- Floor of a six-arm drone's centre body; 60 a year. Datum: body centre, +y forward, arms every 60° from +x.
- Each arm sits in clamp blocks, 48 x 8 mm, at radii 170 and 230 mm. M4 bolts 19.5 mm either side of the arm's line run through this part, the blocks and a roof 40 mm above.
- Peak lift presses the inner blocks down with 850 N.
- Leg sockets, 25 mm in diameter, pass through at (±138, ±138). Their 28 mm collars rest on top with 90 N each.
- A battery tray hangs from M4 screws at (±99, ±60), 90 N in all.
- Circuit board on M3 standoffs at (±27, ±27); M6 mast screw at (-190, 40).
- Cable grommets for 20 mm holes at (±160, -70) and (±100, 106).
- Side walls have 4 mm pegs, 205 mm out and 74 mm either side of each line midway between arms.
- Outdoors, in rain and insecticide mist.

Everything this floor meets either lies flat against it or passes through it at right angles, so it can be one flat piece. I laser-cut it from 2 mm 6061-T6 and anodise it against the wet. Bolted to the roof 40 mm above, it works as one skin of a deep box, so 2 mm is enough.

The outline has six tips, 54 mm wide and 235.5 mm from the centre, which just cover the outer clamp blocks. Between them the edge curves in to 204 mm to save weight. That still leaves about 6 mm of metal outside the 25.3 mm leg holes.

Two millimetres is too thin for a good M4 or M3 thread. The tray holes are therefore 5.4 mm and the board holes 4.2 mm, for press-in nuts and standoffs. Clamp bolts get 4.5 mm holes and wall pegs 4.4 mm. The outline's corners are rounded to 4 mm.

CAD program (FreeCAD, mm):

```python
"""Lower plate. The origin is on its underside, 22 mm below the body's centre; +z is up."""

import math
import FreeCAD as App
import Part
from FreeCAD import Vector

ARMS = range(6)
ARM_STEP = 60
CLEAR = {3: 3.4, 4: 4.5, 5: 5.5, 6: 6.6, 8: 9}
CLINCH_HOLE = {3: 4.2, 4: 5.4}
PLATE_T = 2
PLATE_TIP, PLATE_TIP_W, PLATE_WAIST = 235.5, 54, 204
WALL_PEG_Y = 74
WALL_PEG_X = 205
WALL_PEG_D = 4
CLAMP_RADII = (170, 230)
CLAMP_PITCH = 39
GROMMET_HOLE = 20
LOWER_GROMMETS = ((160, -70), (-160, -70))
BATTERY_GROMMETS = ((100, 106), (-100, 106))
MAST_AT = (-190, 40)
BOARD_HOLE_XY = 27
LEG_XY = 138
SOCKET_NECK = 25
TRAY_SCREW = (99, 60)
SIDES = (1, -1)
CORNERS = ((1, 1), (-1, 1), (-1, -1), (1, -1))


def polar(r, degrees):
    return r * math.cos(math.radians(degrees)), r * math.sin(math.radians(degrees))


def turn(point, degrees):
    c, s = polar(1, degrees)
    return point[0] * c - point[1] * s, point[0] * s + point[1] * c


CLAMP_SCREWS = [turn((r, s * CLAMP_PITCH / 2), k * ARM_STEP) for k in ARMS for r in CLAMP_RADII for s in SIDES]
WALL_PEGS = [turn((WALL_PEG_X, s * WALL_PEG_Y), (k + 0.5) * ARM_STEP) for k in ARMS for s in SIDES]
LEGS = [(a * LEG_XY, b * LEG_XY) for a, b in CORNERS]
BOARD_HOLES = [(a * BOARD_HOLE_XY, b * BOARD_HOLE_XY) for a, b in CORNERS]
TRAY_SCREWS = [(a * TRAY_SCREW[0], b * TRAY_SCREW[1]) for a, b in CORNERS]


def plate_outline():
    edges = []
    for k in ARMS:
        a, b = (turn((PLATE_TIP, s * PLATE_TIP_W / 2), k * ARM_STEP) for s in (-1, 1))
        waist = polar(PLATE_WAIST, (k + 0.5) * ARM_STEP)
        edges.append(Part.LineSegment(Vector(*a), Vector(*b)).toShape())
        edges.append(Part.Arc(Vector(*b), Vector(*waist), Vector(*turn(a, ARM_STEP))).toShape())
    return Part.Face(Part.Wire(edges))


plate = plate_outline().extrude(Vector(0, 0, PLATE_T))
corner_edges = [e for e in plate.Edges if e.BoundBox.ZLength > PLATE_T / 2]
plate = plate.makeFillet(4, corner_edges)

holes = []
for places, d in ((CLAMP_SCREWS, CLEAR[4]), (WALL_PEGS, WALL_PEG_D + 0.4),
                  (LEGS, SOCKET_NECK + 0.3), (BOARD_HOLES, CLINCH_HOLE[3]), (TRAY_SCREWS, CLINCH_HOLE[4]), (LOWER_GROMMETS + BATTERY_GROMMETS, GROMMET_HOLE),
                  ([MAST_AT], CLEAR[6])):
    for x, y in places:
        holes.append(Part.makeCylinder(d / 2, PLATE_T + 2, Vector(x, y, -1)))

result = plate.cut(holes)
Part.show(result)
```
